At its driven end, the brush roller of a robot vacuum needs a closure that stops its rubber strips from creeping out of their slots. The roller's core is 26 mm across. The strips are anchored 9.2 to 10.6 mm from the axis, and their tips sweep 37.6 mm. A steel shaft, hexagonal and 4 mm across flats, runs through the core and on into a drive socket, at 1,050 rpm. The gear housing's face is 5 mm beyond the core's end, and a felt ring of 28 × 14 × 2 mm, fixed to the closure's outer face, has to fit in between as well. The axis is 18.3 mm above the floor, and the chamber's bore is 39 mm. Hair, grit and damp dust are normal. The yearly number is 100,000.

A flat disc pressed on the shaft does the job without a screw, which hair would find.

It is 34 mm across. That covers the strips' anchors completely and most of their height, yet leaves 18.3 − 17 = 1.3 mm to the floor, so only rubber touches it. Of the 5 mm beside the core, the felt takes 2 mm; a thickness of 2.8 mm leaves 0.2 mm of running gap.

The hexagonal hole is 3.92 mm across flats all the way through, so it is 0.08 mm under the shaft. This grips the shaft and makes the disc turn with it. I mould it in glass-filled nylon, since a soft plastic would relax and let the fit go loose. Both faces are plain: the inner one lies against the core and the strips, and the outer one gives the felt a flat seat. The gate is on the rim, clear of both.

The model, in OpenSCAD:

```openscad
// Drive cap.

$fn = 180;

CAP_D = 34;
CAP_H = 2.8;
HEX_AF = 4;
PRESS = 0.08;  // interference of the mouldings' press fits
eps = 0.01;

module hexagon(across_flats) {
    circle(r = across_flats / sqrt(3), $fn = 6);
}

difference() {
    cylinder(d = CAP_D, h = CAP_H);
    translate([0, 0, -eps])
        linear_extrude(height = CAP_H + 2 * eps)
            hexagon(HEX_AF - PRESS);
}
```
